Eight identical pillars hold the two decks of a small quadcopter 25 mm apart. Take the lower deck's upper face as zero; the upper deck's underside is then at 25.

Stock M3 x 8 button-head screws come in from outside at both ends, through 3 mm of deck below and 2 mm above. At the tail, two of the pillars also slide into a plastic mount with 5.3 mm bores, so nothing may stand out along their length.

The worst load is a sideways jolt from the payload. Assume that two pillars take all 44 N of it, 22 N each, with both ends held square by the decks. We need 40,000 a year, and they fly, so keep them light.

Forty thousand small round parts a year suit bar turning, and 6061-T6 aluminium is light and takes a good thread.

The plastic mount's bore limits the diameter. At 5 mm there is 0.15 mm of clearance all round, and 1 mm of wall remains outside the M3 thread. With both ends held, 22 N sideways gives 22 x 12.5 = 275 N mm. On a 5 mm tube with a 3 mm hole that is about 26 MPa, far below the alloy's yield.

The screws reach 5 mm into the lower end and 6 mm into the upper. Threads 7 mm deep at both ends let them tighten before they bottom, and the pillar can go in either way up. A 2.5 mm core hole runs right through, which saves mass and lets chips out. The end faces have small 0.2 mm chamfers.

CAD program (build123d, mm):

```python
"""Standoff."""

from build123d import *

STANDOFF_L = 25
STANDOFF_D = 5
STANDOFF_THREAD, STANDOFF_CORE = 7, 2.5  # the core hole runs right through


def turned(profile):
    """A half section (radius, z) to be revolved about z."""
    with BuildSketch(Plane.XZ) as half:
        Polygon(*profile, align=None)
    return half.sketch


r, edge = STANDOFF_D / 2, 0.2
bore = [(1.5, 0), (1.5, STANDOFF_THREAD), (STANDOFF_CORE / 2, STANDOFF_THREAD)]
with BuildPart() as post:
    revolve(turned([*bore[::-1], (r - edge, 0), (r, edge), (r, STANDOFF_L - edge), (r - edge, STANDOFF_L),
                    *[(x, STANDOFF_L - z) for x, z in bore]]), Axis.Z)

result = post.part
```
